When a laboratory robot lies on its side, its box-shaped head gets scuffed. We want a replaceable plate on the left flank that takes the wear.

- Datum: centre of the neck joint at the underside of the head; x forward, y left, z up.
- The flank is flat at y = 51. It runs from x = -30 to 103 and z = 1 to 87, less the lower front corner beyond a line from (58, 1) to (103, 52).
- The head has M3 threaded inserts in that face at (x, z) = (-19, 78), (-19, 48), (-10, 11), (46, 11) and (93, 77).
- Screw heads must not stand out.
- It may project up to 6 mm.
- A technician changes it with one key.
- 1,000 a year, painted to match the head's hood, used indoors.

A plain 2 mm plate would put the screw heads on the outside, where they would scuff first. I make the rim 4.4 mm thick and sink each M3 button head in a 6.3 mm well with a 1.5 mm floor. The head then lies more than 1 mm below the surface.

The whole plate at 4.4 mm would be heavy and would sink as it cools. Four fields are therefore cut back to 2 mm, which leaves three ribs, about 5 to 7 mm wide, that fan out across the plate and take the scuffs. Where the rim has room between screws, four 9 mm slots core it from behind and bring it down to 2 mm as well.

That alone would leave the ribs, the top and sloping rims (about 6 mm wide) and both ends of the top and lower rims, beyond their screws, solid at 4.4 mm, and they would sink beside the 2 mm fields. They too are cored from behind, 2.4 mm deep: a 2 mm groove runs along the middle of each rib and narrow rim, between the screws, and each of the four ends has a round pocket, 2 to 7 mm wide. Round each screw a collar stays uncored, to bear on the head; there the well takes out the middle.

Everything opens either outward or inward, so a two-plate mould with no slides makes it. The outline, the wells, the fields and all that is cored from behind have 0.75° of draft; straight sides would drag as the plate leaves the mould. It is PC-ABS, which is tough and takes paint. The outline stays inside the flank and follows its cut corner.

The model, in CadQuery:

```python
"""Left cheek. A side plate with a fan of ribs."""

import math
import cadquery as cq

DRAFT = 0.75
TAPER = math.tan(math.radians(DRAFT))
CLEARANCE = {2: 2.4, 2.5: 2.9, 3: 3.4, 4: 4.5, 5: 5.5}


def station(y):
    """A workplane across the Y axis, whose (u, v) is (x, z)."""
    return cq.Workplane("XZ", origin=(0, y, 0))


def slot(a, b, width, y, depth):
    """A drafted slot between centres a and b, which narrows from y toward y + depth."""
    (x0, z0), (x1, z1) = a, b
    return (
        station(y)
        .pushPoints([((x0 + x1) / 2, (z0 + z1) / 2)])
        .slot2D(math.hypot(x1 - x0, z1 - z0) + width, width, math.degrees(math.atan2(z1 - z0, x1 - x0)))
        .extrude(-depth, taper=DRAFT)
    )


def post(x, z, y, r1, r2, height):
    """A moulded round along Y, of radius r1 at y and r2 at y + height."""
    return cq.Workplane(obj=cq.Solid.makeCone(r1, r2, height, cq.Vector(x, y, z), cq.Vector(0, 1, 0)))


COVER_SCREW = 3
WELL = 6.3
WELL_FLOOR = 1.5
WELL_REACH = 6

HEAD_HALF = 51
CHEEK = [(-26, 14), (-14, 3), (56, 3), (101, 54), (101, 83), (99, 85), (-26, 85)]
CHEEK_SEATS = [(-19, 78), (-19, 48), (-10, 11), (46, 11), (93, 77)]
CHEEK_POCKETS = [((-19, 21), (-19, 38)), ((-19, 58), (-19, 68)), ((0, 10), (36, 10)), ((94, 59), (94, 67))]  # its frame is cored from behind
CHEEK_GROOVES = [((-14, 82), (89, 82)), ((61, 13.4), (94.5, 51.4)),  # and so are its narrow rims
                 ((-13, 49.4), (35, 78.3)), ((41.5, 15), (41.5, 78)), ((48, 78), (87.5, 55.6))]  # and its ribs
CHEEK_ENDS = [(55, 11, 7), (-17.5, 12.5, 4), (-23, 82, 2), (97.5, 81.5, 3)]  # round pockets beyond the screws: x, z, diameter
CHEEK_FIELDS = [
    [(-12, 54), (30, 79), (-12, 79)],
    [(-12, 46), (-12, 22), (-4, 17), (39, 17), (39, 77)],
    [(44, 17), (60, 17), (90, 51), (44, 77)],
    [(52, 79), (87, 59), (87, 79)],
]

cheek = station(HEAD_HALF).polyline(CHEEK).close().extrude(-4.4, taper=DRAFT)

for width, cores in ((9, CHEEK_POCKETS), (2, CHEEK_GROOVES)):
    for a, b in cores:
        cheek = cheek.cut(slot(a, b, width, HEAD_HALF, 2.4))

for x, z, d in CHEEK_ENDS:
    cheek = cheek.cut(post(x, z, HEAD_HALF, d / 2 + TAPER * 2.4, d / 2, 2.4))

for field in CHEEK_FIELDS:
    cheek = cheek.cut(station(HEAD_HALF + 5).polyline(field).close().extrude(3, taper=DRAFT))

# screw wells
depth = WELL_REACH - WELL_FLOOR
for x, z in CHEEK_SEATS:
    cheek = cheek.cut(post(x, z, HEAD_HALF + WELL_FLOOR, WELL / 2, WELL / 2 + TAPER * depth, depth))
cheek = cheek.cut(
    station(HEAD_HALF - 1)
    .pushPoints(CHEEK_SEATS)
    .circle(CLEARANCE[COVER_SCREW] / 2)
    .extrude(-(WELL_FLOOR + 1))
)

result = cheek
```
